A short link keeps a scissor lift centred on its deck. This part anchors the link's lower end to a T-slot bar.

Datum: the middle of the bar's top face, with y along the bar.

1. The bar is 20 mm wide. Its slot takes M5 nuts anywhere along y; the button heads are 9.5 mm across and 2.75 high.
2. The link's pivot axis runs along y, 23 mm above the datum.
3. The link is 35 mm wide along y and 20 mm deep, and its square end reaches 10 mm past the pivot. It swings from 8° to 56° above level.
4. The pivot pin is 42.2 mm long under its head: 9.04 mm in diameter for the first 20 mm, then 8.92. It must be held fast at the head end, and a washer and screw close the other.
5. Load: up to 100 N along the link.
6. Damp indoor air. 200 a year.

The link needs support on both sides, so I bend a U from 3 mm stainless 304. At 200 a year a laser blank and two bends need no tooling, and the steel needs no paint.

The pin sets the outside width: 42.1 mm leaves 0.1 mm of its length free. Inside that is 36.1 mm, or 0.55 mm on each side of the link. The bracket is 20 mm wide, like the bar.

Both legs have 9 mm holes. The pin's 9.04 mm part presses into the first, and its 8.92 mm part passes the second. They are reamed in line after bending, because a bend's error would otherwise tilt the pin.

Two 5.5 mm holes at y = ±8 mm take the screws inside the U. The link's corner swings at 14.1 mm radius, down to 8.9 mm above the bar, and clears the heads at 5.75 mm. The legs end 10 mm above the pivot, with rounded corners.

CAD program (OpenSCAD, mm):

```openscad
// Link bracket.

$fn = 96;

ARM_THICK = 20;
FOOT_Z = 148; // lowest pivots
BUSH_BORE = 9;
BUSH_LIP = 0.5;
BUSH_L = ARM_THICK + 2 * BUSH_LIP;
END_PLAY = 0.1;
LAYER = BUSH_L + END_PLAY; // one layer of arms
PLATE = 3; // the sheet's thickness
BAR_W = 20;
BAR_H = 15;
LINK_BOLT_Y = 8;
HULL_TOP = 108;
COVER = 2;
BAR_Z = HULL_TOP + COVER;
DECK_Z = BAR_Z + BAR_H;
CLEARANCE = 5.5; // M5
eps = 0.01;

// A block with its two lower corners rounded.
module round_bottom(half, bottom, top, r) {
    hull() {
        for (s = [-1, 1])
            translate([s * (half - r), bottom + r])
                circle(r);
        translate([-half, bottom + r])
            square([2 * half, top - bottom - r]);
    }
}

// The section of a U whose base lies on z = 0 to PLATE, and whose legs end at rise,
// bent square at a radius of one thickness.
module channel(half, rise) {
    difference() {
        round_bottom(half, 0, rise, 2 * PLATE);
        round_bottom(half - PLATE, PLATE, rise + eps, PLATE);
    }
}

// The legs' outline, seen along y, with the pivot's bore.
module leg_outline(rise) {
    r = 2 * PLATE;
    difference() {
        hull() {
            for (s = [-1, 1])
                translate([s * (BAR_W / 2 - r), rise - r])
                    circle(r);
            translate([-BAR_W / 2, -eps])
                square([BAR_W, rise - r + eps]);
        }
        translate([0, LINK_PIN_Z])
            circle(d = BUSH_BORE);
    }
}

LINK_HALF = LAYER - END_PLAY / 2; // half the outside width; the pivot pin is two layers long
LINK_PIN_Z = FOOT_Z - DECK_Z;
LINK_RISE = LINK_PIN_Z + BAR_W / 2;

module bracket() {
    difference() {
        intersection() {
            rotate([90, 0, 90])
                linear_extrude(BAR_W + 2 * eps, center = true)
                    channel(LINK_HALF, LINK_RISE + eps);
            rotate([90, 0, 0])
                linear_extrude(2 * LINK_HALF + 2 * eps, center = true)
                    leg_outline(LINK_RISE);
        }
        for (s = [-1, 1])
            translate([0, s * LINK_BOLT_Y, -eps])
                cylinder(h = PLATE + 2 * eps, d = CLEARANCE);
    }
}

bracket();
```
